Four LEDs on a toy robot's board must light a band round its drum and a clear ring in its top. This part is the band and brings the light up. Heights are from the floor, radii from the drum's axis, and angles run anticlockwise from the front, seen from above.

- LEDs: radius 39, at 0°, 90°, 180° and 270° from the front, tops at 39.7. Another guide covers the outer halves of all but the front one from radius 39.4, up to height 44.
- Wall below: top at 59, outside radius 49.27, bore 47.27. Two ribs, 13.4 across together, stand inside it up to 59, centred at 162°.
- Cap above: edge at 62.3, outside radius 49.22, bore 47.22. Its white tab, 3.7 × 0.9, hangs down to 59.1 at the front, 1.1 behind the band's face.
- Ring to light: radius 31 to 38, underside at 72.5. The cap's seat covers it beyond radius 36.6, and inside 32.4 a ledge hangs down to 71.1.
- Frame arms reach radius 44.5 from height 57.7, at 60°, 150°, 210° and 300°.
- It carries 50 N downward, besides the pull of the four 2 mm case screws, which clamp it between wall and cap.
- 20,000 a year, without side actions.

One piece of clear polycarbonate does both jobs: a band 3.3 mm high, with four pipes hanging from it to 0.4 mm above the LEDs. The pipes stand at radius 37 to 39, over the inner half of each LED, and leave the outer half free.

Each pipe divides its light near the top. A 45° facet turns the outer part into the band; polycarbonate reflects fully beyond about 39°, so light along the pipe needs no coating. But an LED's light fans out to 39° in the pipe, and what leans inward by more than 45 − 39 = 6° leaks up through the bare facet. A three-cornered window then forks that beam both ways. The inner 1.3 mm rises on to height 66, where a slanted end throws its light toward the top ring.

Lips inside wall and cap centre the band with 0.3 mm of play, and the lower one is notched for the wall's ribs. A slot takes the cap's tab behind 1 mm of unbroken face. The tool parts flat at the band's lower edge, and the pipes taper toward their feet. Evenness of the light needs a trial, and so does the band's brightness with a bare facet.

The part in CadQuery (millimetres):

```python
"""Upper light guide."""

from math import radians, tan
import cadquery as cq

wall = 2.0
rib = 1.2
draft = 0.7
play = 0.3
lead_in = 0.4
root_r = 0.8  # in inside corners
drum_r = 50
lean = 0.75  # the skin narrows upward
skirt_z = 3
key_w, key_t, key_cover, key_play = 3.7, 0.9, 1, 0.1  # the cap's white tab in the band's slot shows as a pale patch through the unbroken clear face
wall_top, cap_z = 59, 62.3
lip_h, guide_depth = 1.6, 4
finger_angles = (90, 180, 270)
pipe_r, pipe_t, pipe_w = 37, 2, 5  # inner radius and thickness at the foot, width at the band
riser_t, riser_top, riser_slant = 1.3, 66, 28  # the inner half rises on, and its slanted end throws the light on the top ring
mirror_z, mirror_land = 60.2, 0.3  # a 45 degree facet turns the outer half outward
prism_r = 42  # where a three-cornered window splits that beam along the band
pcb_t = 1.6
main_z = 36.5
main_top = main_z + pcb_t
led_angles = (0, *finger_angles)
led_h = 1.6
led_gap = 0.4
crook_z = main_top + led_h + led_gap
usb_angle = 162
usb_r = 43.8
usb_tongue_w = 10.5
slider_play = 0.1


def skin(z):
    """The drum's outer radius."""
    return drum_r - (z - skirt_z) * tan(radians(lean))


def key(root, tip, grow=0.0):
    """The tab at the front that clocks a light band, behind the band's face; with grow, its slot."""
    return (
        cq.Workplane("XY", origin=(0, key_cover + key_play + key_t / 2 - skin(root), root))
        .rect(key_w + 2 * grow, key_t + 2 * grow)
        .extrude(tip - root)
    )


def light_pipe():
    """The pipe at the front. It stands over half of the LED, and feeds the upper band and the top ring."""
    slope, band_r, half = tan(radians(draft)), skin(wall_top) - guide_depth, pipe_w / 2
    fall, rise = (wall_top - crook_z) * slope, (riser_top - wall_top) * slope
    inner, outer = pipe_r - fall, pipe_r + pipe_t + fall
    facet_r = inner + riser_t + mirror_land
    fork_r = facet_r + cap_z - mirror_z

    section = [(-r, z) for r, z in (
        (pipe_r, crook_z), (inner, wall_top), (inner + rise, riser_top + riser_t * tan(radians(riser_slant))), (inner + riser_t - rise, riser_top),
        (inner + riser_t, mirror_z), (facet_r, mirror_z), (fork_r, cap_z), (prism_r, cap_z), (prism_r, wall_top), (outer, wall_top),
        (pipe_r + pipe_t, crook_z))]
    pipe = (
        cq.Workplane("YZ").polyline(section).close().extrude(half, both=True)
        .edges("|X").edges(cq.selectors.NearestToPointSelector((0, -outer, wall_top))).fillet(root_r)
    )

    side = [(half - fall, crook_z), (half, wall_top), (half - 2 * rise, 2 * riser_top - wall_top)]
    front = cq.Workplane("XZ").polyline(side + [(-x, z) for x, z in side[::-1]]).close().extrude(drum_r)

    # the fork into the band
    side = [(half - play, -fork_r - play), (half + band_r - fork_r + 1, -band_r - 1), (band_r - prism_r + 1, -band_r - 1)]
    fork = (
        cq.Workplane("XY", origin=(0, 0, wall_top))
        .polyline(side[::-1] + [(-x, y) for x, y in side] + [(0, -prism_r)]).close()
        .extrude(cap_z - wall_top, taper=draft)
    )
    return pipe.intersect(front).union(fork)


def make_upper_guide():
    low, high, slope = wall_top - lip_h - lead_in, cap_z + lip_h, tan(radians(draft))
    inner, lower_lip, upper_lip = skin(wall_top) - guide_depth, skin(wall_top) - wall - play, skin(high) - wall - play
    guide = (
        cq.Workplane("XZ")
        .polyline([
            (inner + (wall_top - low) * slope, low), (lower_lip - lead_in, low), (lower_lip, low + lead_in), (lower_lip, wall_top),
            (skin(wall_top), wall_top), (skin(cap_z), cap_z), (upper_lip, cap_z), (upper_lip, high - lead_in),
            (upper_lip - lead_in, high), (inner + (high - wall_top) * slope, high), (inner, wall_top)])
        .close()
        .revolve(360, (0, 0, 0), (0, 1, 0))
    )
    pipe = light_pipe()
    for angle in led_angles:
        guide = guide.union(pipe.rotate((0, 0, 0), (0, 0, 1), angle))
    guide = guide.cut(key(cap_z, wall_top, key_play))
    notch = (  # notch for the wall's ribs
        cq.Workplane("XY")
        .box(usb_tongue_w + 2 * (rib + play + slider_play), 10, wall_top - low, centered=(True, True, False))
        .translate((0, -usb_r, low))
        .rotate((0, 0, 0), (0, 0, 1), usb_angle)
    )
    return guide.cut(notch)


result = make_upper_guide()
```
